One cutting head on a laser gantry is fixed to the belt that moves it, and each cut end of that belt is gripped between an anchor above and this part below. The belt has round teeth at 3 mm pitch, is 15 mm wide, and lies with its teeth down.

The anchor has two holes for M3 screws, 12 mm to each side of the belt's centreline and entered from above. From the belt's land between the teeth down to the beam that the head passes over there is 4.4 mm; along the belt there are 15 mm free each way from the screws. A stall pulls with 240 N. Two per machine, 120 a year.

Friction alone would let a belt creep, so the clamp grips the teeth. Seven grooves at the belt's 3 mm pitch share the pull: 240 / 7 = 34 N a tooth.

Height is scarce. A 3 mm plate leaves 1.4 mm above the beam. The grooves are 1.3 mm deep, so 1.7 mm of steel remains under them. The M3 threads are cut in the plate itself, because nuts below would hit the beam.

Each groove is 2 mm wide and 17.5 mm long. The milling cutter leaves round ends, and this length keeps them outside the belt's 15 mm.

The outline is 23 × 32 mm, just enough for the grooves along the belt and the screws beside it. S235 is laser-cut, tapped, grooved on the mill and zinc-plated.

The part in build123d (millimetres):

```python
"""X belt clamp. The belt runs along x with its centreline at y = 14.5; its land lies on the grooved face, z = 0."""

from build123d import *

X, Y, Z = Vector(1, 0, 0), Vector(0, 1, 0), Vector(0, 0, 1)
PLATE = 3


def grid(us, vs):
    return [(u, v) for u in us for v in vs]


def row(count, pitch, middle=0):
    return [middle + (k - (count - 1) / 2) * pitch for k in range(count)]


HTD3 = (3, 0.8, 0.38)
X_GROOVE = (2, 1.3)
X_BELT_V = 14.5
ANCHOR_WIDTH = 32
GRIP_SCREWS = row(2, 24, X_BELT_V)
GRIP_LENGTH, GRIP_TEETH = 23, 7


def rect(u0, u1, v0, v1, r=0):
    return [(u0, v0, r), (u1, v0, r), (u1, v1, r), (u0, v1, r)]


def around(size, at=(0, 0), r=0):
    return rect(at[0] - size[0] / 2, at[0] + size[0] / 2, at[1] - size[1] / 2, at[1] + size[1] / 2, r)


def outline(points):
    """A polygon; a third number rounds that corner."""
    with BuildSketch() as shape:
        Polygon(*[p[:2] for p in points], align=None)
        for u, v, *radius in points:
            if any(radius):
                fillet(shape.vertices().sort_by_distance((u, v))[0], radius[0])
    return shape.sketch


def circles(d, points):
    with BuildSketch() as shape:
        with Locations(*points):
            Circle(d / 2)
    return shape.sketch


def slots(length, width, points, angle=0):
    with BuildSketch() as shape:
        with Locations(*points):
            SlotOverall(length, width, rotation=angle)
    return shape.sketch


def pad(axis, shape, start, end, mode=Mode.ADD):
    plane, along = {"X": (Plane.YZ, X), "Y": (Plane.XZ, Y), "Z": (Plane.XY, Z)}[axis]
    sketch = outline(shape) if isinstance(shape, list) else shape
    extrude(Pos(along * start) * (plane * sketch), amount=end - start, dir=along, mode=mode)


def cut(axis, shape, start, end):
    pad(axis, shape, start, end, Mode.SUBTRACT)


def drill(axis, d, points, start, end):
    cut(axis, circles(d, points), start, end)


with BuildPart() as piece:
    pad("Z", around((GRIP_LENGTH, ANCHOR_WIDTH), (0, X_BELT_V), 2), -PLATE, 0)
    cut("Z", slots(17.5, X_GROOVE[0], grid(row(GRIP_TEETH, HTD3[0]), [X_BELT_V]), 90), -X_GROOVE[1], 0)
    drill("Z", 3, grid([0], GRIP_SCREWS), -PLATE, 0)

result = piece.part
```
